Two upright neutral rails of tinned aluminium in a load center have to be connected to a flat, tinned copper strap that runs behind them. We want a small connector for each joint, the same one for left and right. It may carry 100 A continuously.

Take as datum the corner where the plane of the rail's outer face meets the strap's front face, which are at right angles.

- Rail: an M4 thread 13 mm in front of the strap. The screw has a 9 mm conical washer and is driven toward the rail.
- Strap: a 4.1 mm hole 12 mm out from the rail's face, for a 4 mm rivet with a 7 mm head.
- Opening in the plastic base around the joint: 14.8 mm wide, reaching 19.4 mm out from the rail's face.

The connector is riveted to the strap first, and the rail is screwed to it later. It works in a closed, dry indoor box. Two per panel make 200,000 a year.

Two faces at right angles call for an L, and one bend makes it. It is stamped from 2.5 mm copper and tinned, since it touches a tinned aluminium rail and a tinned copper strap.

The width is 14 mm, which leaves 0.4 mm on each side in the base's opening. Between the two joints the section is 14 x 2.5 = 35 mm², so 100 A gives 2.9 A/mm², under the 3.5 I allow for copper in a closed box.

The inside radius is one thickness, 2.5 mm. Both fastenings keep clear of it: the washer's edge and the rivet head's edge each sit about 3.5 mm beyond the end of the curve, so both bear on flat metal.

The upright leg is 20 mm high and leaves 4.8 mm of copper above the 4.5 mm screw hole. The other leg reaches 19 mm from the rail and leaves about 5 mm beyond the 4.1 mm rivet hole. Both holes lie on the part's centre line, so turning it round serves the other rail.

The part in CadQuery (millimetres):

```python
"""Rail foot. The brief's datum corner lies at x = 56.55, z = 12; x runs out from the rail's face, z forward from the strap."""

import cadquery as cq

WALL = 2.5
DECK = 14.5
UNDER = DECK - WALL
M4_HOLE = 4.5
RAIL = 2.5
RAIL_X = 55.3
RAIL_HEAD = 33
FOOT_WIDE = 14
FOOT_END = 75.5
FOOT_RIVET = 68.5
FOOT_HOLE = 4.1
FOOT_SCREW = 25

x, z = RAIL_X + RAIL / 2, UNDER
inner_x, inner_z = x + RAIL, z + RAIL

foot = (
    cq.Workplane("XZ")
    .polyline(
        [
            (x, z),
            (FOOT_END, z),
            (FOOT_END, inner_z),
            (inner_x, inner_z),
            (inner_x, RAIL_HEAD - 1),
            (x, RAIL_HEAD - 1),
        ]
    )
    .close()
    .extrude(FOOT_WIDE / 2, both=True)
)

# the bend, inside and outside
foot = foot.edges(cq.selectors.NearestToPointSelector((inner_x, 0, inner_z))).fillet(RAIL)
foot = foot.edges(cq.selectors.NearestToPointSelector((x, 0, z))).fillet(2 * RAIL)

# the rivet hole and the screw hole
foot = foot.faces("<Z").workplane(origin=(FOOT_RIVET, 0, 0)).hole(FOOT_HOLE)
foot = foot.faces("<X").workplane(origin=(0, 0, FOOT_SCREW)).hole(M4_HOLE)

result = foot
```
